This part holds a plate cooler and its drip hood on two uprights above a water tank.

Measure to the right from the left upright's axis, and up from the lowest thread. The uprights stand at 0 and 765 mm, end 360 mm up, and each have M8 threads at 0 and 73 mm.

- The cooler hangs in front, centred at 429.5 and 228 mm, and weighs 27 kg. It has M8 threads at ±150 and ±50 mm from its centre. Four Ø56 pipe stubs at ±259.5 and ±46 mm point backward.
- The hood weighs 11 kg and is 860 mm wide, centred at 375 mm. It reaches from 95 to 360 mm up, and its open back must be closed. Its 304 spacers and stays stand on this part's front, within 435 mm of its centre line.

A crossbar's top is 40 mm below the lowest thread. Condensation and splashes are normal. Make 20 a year.

The part must carry the cooler, close the hood's back and let four pipes through. One sheet of 304 does all three: 985 × 380 × 3 mm, cut by laser and folded. The hood's spacers and stays can be welded to it, and wet metal needs no paint.

- The sheet runs from 115 mm left of the left upright to 105 mm right of the other, so it reaches past the hood and its stays on both sides.
- Both side edges are folded back by 50 mm. They stand free outside the uprights, and the folds stiffen them.
- Four Ø9 holes take the screws into the uprights. They lie below the hood, so the plate can be screwed on or taken off with the hood in place.
- Four more Ø9 holes take the cooler's screws.
- The pipe stubs pass through Ø62 holes with 3 mm to spare all round, so only the screws locate the cooler.

The part in CadQuery (millimetres):

```python
"""Cooler plate. The left upright's axis is at x = 330, the lowest thread at z = 2320; the front faces -Y."""

import cadquery as cq

TANK_T = 3
POST_XS = (330, 1095)
POST_FRONT = -27
POST_TOP = 2680
HOOD_Z = 2548
COOLER_X, COOLER_PORT_X, COOLER_PORT_Z = 759.5, 259.5, 46

COOLER_Y = POST_FRONT - TANK_T
PLATE_BOLT_ZS = (2320, 2393)
PLATE_BOLTS = [(x, z) for x in POST_XS for z in PLATE_BOLT_ZS]

# The bent sheet: a channel, open to the back
plate = (
    cq.Workplane("XY", origin=(215, COOLER_Y, 2300))
    .box(985, 50, POST_TOP - 2300, centered=False)
    .edges("|Z and <Y")
    .fillet(2 * TANK_T)
)
inside = (
    cq.Workplane("XY", origin=(215 + TANK_T, POST_FRONT, 2300))
    .box(985 - 2 * TANK_T, 50, POST_TOP - 2300, centered=False)
    .edges("|Z and <Y")
    .fillet(TANK_T)
)
plate = plate.cut(inside)

# Holes through the front
bolts = (
    cq.Workplane("XZ", origin=(0, COOLER_Y, 0))
    .pushPoints(PLATE_BOLTS)
    .circle(9 / 2)
    .extrude(-TANK_T)
)
cooler = cq.Workplane("XZ", origin=(COOLER_X, COOLER_Y, HOOD_Z))
screws = cooler.rarray(300, 100, 2, 2).circle(9 / 2).extrude(-TANK_T)
# cooling water above, process water below
ports = (
    cq.Workplane("XZ", origin=(COOLER_X, COOLER_Y, HOOD_Z))
    .rarray(2 * COOLER_PORT_X, 2 * COOLER_PORT_Z, 2, 2)
    .circle(62 / 2)
    .extrude(-TANK_T)
)

result = plate.cut(bolts).cut(screws).cut(ports)
```
